Two solenoid valves send used liquid from one pump line to either of two waste lines, and this block carries and connects them; 80 are needed a year. From the point midway between the valves' centres, they sit at x = ±13, each with one port at its centre and one at y = 6.5, sealed by 3 × 1 O-rings, with M3 screws at (8.5, −11.7) and (−8.5, 11.7) from its centre and a 2.5 mm locating peg, 2 long, at (8.5, 11.7). The block stands on a plate, whose nuts take the valves' screws and whose 3.2 mm holes take the block's 3 mm pins at (25, 12) and (−25, −8), 5 mm of each inside the block, and takes 3.2 mm tubes by flat-bottomed M6 fittings: the pump line at the −x end, the waste lines at +y. Uranyl acetate, lead citrate at pH 12 and 3% nitric acid pass at up to 2.5 bar, and none may linger in a dead end.

PTFE bears all three liquids, so the block is milled and cross-drilled from PTFE bar, 62 × 36 × 20 mm.

A straight gallery under the valves would leave a stagnant leg below each seat. Here two holes at 45° run down from the valves' centre ports and meet midway, 13 mm below the seats, so liquid for the far valve passes the near seat on its way. While only the near valve is open, the 37 mm of gallery between the seats is a closed branch; only flow to the far valve sweeps it, so each wash must end with water through that one. The pump line enters through a 2 mm bore that meets a 1.7 mm riser under the near valve. Each second port drops 10 mm to a bore from its own waste fitting.

The O-ring seats are 0.8 deep, which squeezes the 1 mm cord by 20%. The valve screws pass right through, so their threads don't rely on soft PTFE. The pin holes are 2.9 mm and grip the 3 mm pins; their unlike positions stop the block being fitted the wrong way round.

CAD program (CadQuery, mm):

```python
"""Waste manifold."""

from math import sqrt
import cadquery as cq

WASTES = ["uranyl waste", "lead waste"]
BORE = 2
PORT_THREAD = 7
PORT_DEEP = 8.5
VALVE_PITCH = 26
VALVE_PORT = 6.5
VALVE_SCREWS = [(8.5, -11.7), (-8.5, 11.7)]
VALVE_KEY = (8.5, 11.7)
VALVE_KEY_H = 2
VALVE_KEY_HOLE = 2.7
DOWEL_DEEP = 5
DOWEL_SEAT = 2.9
MANIFOLD_END, MANIFOLD_BACK, MANIFOLD_SIDE, MANIFOLD_H = 18, 16, 20, 20
SEAL_SEAT_D, SEAL_SEAT_DEEP = 5.2, 0.8  # for O-rings 3 x 1
CROSS_BORE, RISER_BORE, OVERRUN = 1.8, 1.7, 1.2  # holes that end in another, and how far that one runs past them
ZIGZAG = VALVE_PITCH / sqrt(2)  # two holes at 45 degrees join each seat to the next
WASTE_END = -1
PITCH = {3: 0.5, 4: 0.7, 6: 1, 8: 1.25}
CLEAR = {3: 3.4, 4: 4.5, 8: 8.4}
LEAD_IN = 0.3  # chamfer at the mouth of each fit


def stations(count):
    return [VALVE_PITCH * (k - (count - 1) / 2) for k in range(count)]


def manifold_half(count):
    return stations(count)[-1] + MANIFOLD_END


def dowels(count):
    """Unlike, so that a manifold can't be turned round."""
    return [(manifold_half(count) - 6, 12), (6 - manifold_half(count), -8)]


def revolved(points):
    """A round piece from its (radius, height) corners."""
    return cq.Workplane("XZ").polyline(points).close().revolve(360, (0, 0), (0, 1)).val()


def drilled(d, deep):
    """A blind hole with the drill's point."""
    return revolved([(0, 0), (d / 2, 0), (d / 2, -deep), (0, -deep - 0.3 * d)])


def fitted(d, deep):
    """A drilled hole with a lead-in."""
    return revolved([(0, 0), (d / 2 + LEAD_IN, 0), (d / 2, -LEAD_IN), (d / 2, -deep), (0, -deep - 0.3 * d)])


def port(deep, d=6):
    """Flat-bottomed port for a nut and ferrule, with its bore; M6 takes 3.2 tube."""
    core = (d - PITCH[d]) / 2
    return revolved([
        (0, 0), (d / 2, 0), (d / 2, -PORT_THREAD), (core, -PORT_THREAD), (core, -PORT_DEEP),
        (BORE / 2, -PORT_DEEP), (BORE / 2, -deep), (0, -deep - 0.3 * BORE),
    ])


def placed(tool, mouths, normal=(0, 0, 1)):
    """The tool at each mouth, with normal pointing out of the hole."""
    return cq.Workplane().newObject([tool.moved(cq.Plane(mouth, normal=normal).location) for mouth in mouths])


count = len(WASTES)
end = WASTE_END
xs = stations(count)

block = (
    cq.Workplane(origin=(0, (MANIFOLD_SIDE - MANIFOLD_BACK) / 2, 0))
    .box(2 * manifold_half(count), MANIFOLD_SIDE + MANIFOLD_BACK, MANIFOLD_H, centered=(True, True, False))
)

# seal seats and valve screws
block = (
    block.faces(">Z").workplane(origin=(0, 0, 0))
    .pushPoints([(x, y) for x in xs for y in (0, VALVE_PORT)])
    .hole(SEAL_SEAT_D, SEAL_SEAT_DEEP)
)
block = (
    block.faces(">Z").workplane(origin=(0, 0, 0))
    .pushPoints([(x + dx, dy) for x in xs for dx, dy in VALVE_SCREWS])
    .cskHole(CLEAR[3], CLEAR[3] + 2 * LEAD_IN, 90)
)

# the gallery's holes run down toward +x (lean 1) or toward -x (lean -1)
for lean, d, deep in ((1, BORE, ZIGZAG + OVERRUN), (-1, CROSS_BORE, ZIGZAG)):
    out = 2 / sqrt(2)  # start each hole 2 outside its mouth
    mouths = [(x - lean * out, 0, MANIFOLD_H - SEAL_SEAT_DEEP + out) for x in xs[::lean][:-1]]
    block = block.cut(placed(drilled(d, deep + 2), mouths, (-lean, 0, 1)))

# waste outlet and its riser
block = block.cut(
    placed(port(MANIFOLD_END + OVERRUN), [(end * manifold_half(count), 0, MANIFOLD_H / 2)], (end, 0, 0))
)
block = block.cut(placed(drilled(RISER_BORE, MANIFOLD_H / 2), [(end * xs[-1], 0, MANIFOLD_H)]))

# side ports, up to the valves
block = block.cut(placed(drilled(CROSS_BORE, MANIFOLD_H / 2), [(x, VALVE_PORT, MANIFOLD_H) for x in xs]))
block = block.cut(
    placed(
        port(MANIFOLD_SIDE - VALVE_PORT + OVERRUN),
        [(x, MANIFOLD_SIDE, MANIFOLD_H / 2) for x in xs],
        (0, 1, 0),
    )
)

# valve keys and dowels
block = block.cut(
    placed(
        fitted(VALVE_KEY_HOLE, VALVE_KEY_H + 0.5),
        [(x + VALVE_KEY[0], VALVE_KEY[1], MANIFOLD_H) for x in xs],
    )
)
block = block.cut(placed(fitted(DOWEL_SEAT, DOWEL_DEEP), [(x, y, 0) for x, y in dowels(count)], (0, 0, -1)))

result = block
```
